We need the long front board of a wooden gift box for a wine bottle. Take the middle of its lower edge, on the outer face, as datum.

- The box is 340 mm long outside. At each end the board is glued to an end board at a right angle; those boards will copy your thickness and end cut.
- A bottom panel is glued under the lower edge. The lid's rim rests on the upper edge, 72 mm up.
- A latch catch sits on the outer face. Its two wood screws, 2 mm thick, enter 9.5 mm either side of the middle and 67 mm up, and reach 5.5 mm into the board. The latch can pull the catch upward with 50 N, acting 5 mm out from the board.

No end grain may show at the corners, and no screw point may come through. The board stays bare, indoors, and weighs at most 100 g. We make 50,000 a year.

The screws set the least thickness and the mass limit the greatest. At 7 mm the screw points stop 1.5 mm short of the inner face. In pine the board weighs 333 x 72 x 7 mm x 0.485 g/cm³ = 81 g; at 10 mm it would be 115 g.

Both ends are cut at 45 degrees, so the corner shows only long grain. The grain runs along the 340 mm, which therefore hardly changes with humidity.

Planed strip needs only a saw cut at each end and two drilled holes. The pilots are 1.3 mm across, about two thirds of the screw, and 5 mm deep, so they stay blind. They lie 5 mm below the rim, or 2.5 screw diameters. That is close for an upward pull, so splitting is to be tested. Each screw carries 25 N across its shank and, as the pull acts 5 mm out, some load along it; that hold is to be tested.

The part in CadQuery (millimetres):

```python
"""Front wall."""

import cadquery as cq

LENGTH = 340
RIM = 75  # height of the joint between body and lid
WALL = 7
PANEL = 3
WALL_H = RIM - PANEL
PILOT_D, PILOT_DEPTH = 1.3, 5
KEEPER_DROP = 5
PLATE_PITCH = 19
PLATE_HOLES = [(side * PLATE_PITCH / 2, 0) for side in (-1, 1)]
FRONT_WALL = LENGTH, WALL_H, [(x, WALL_H - KEEPER_DROP) for x, _ in PLATE_HOLES]


def mitred_board(length, height, pilots):
    """Grain along x, outer face on y = 0."""
    return (
        cq.Workplane("XY")
        .polyline(
            [
                (-length / 2, 0),
                (length / 2, 0),
                (length / 2 - WALL, WALL),
                (-length / 2 + WALL, WALL),
            ]
        )
        .close()
        .extrude(height)
        .copyWorkplane(cq.Workplane("XZ"))
        .pushPoints(pilots)
        .hole(PILOT_D, PILOT_DEPTH)
    )


result = mitred_board(*FRONT_WALL)
```
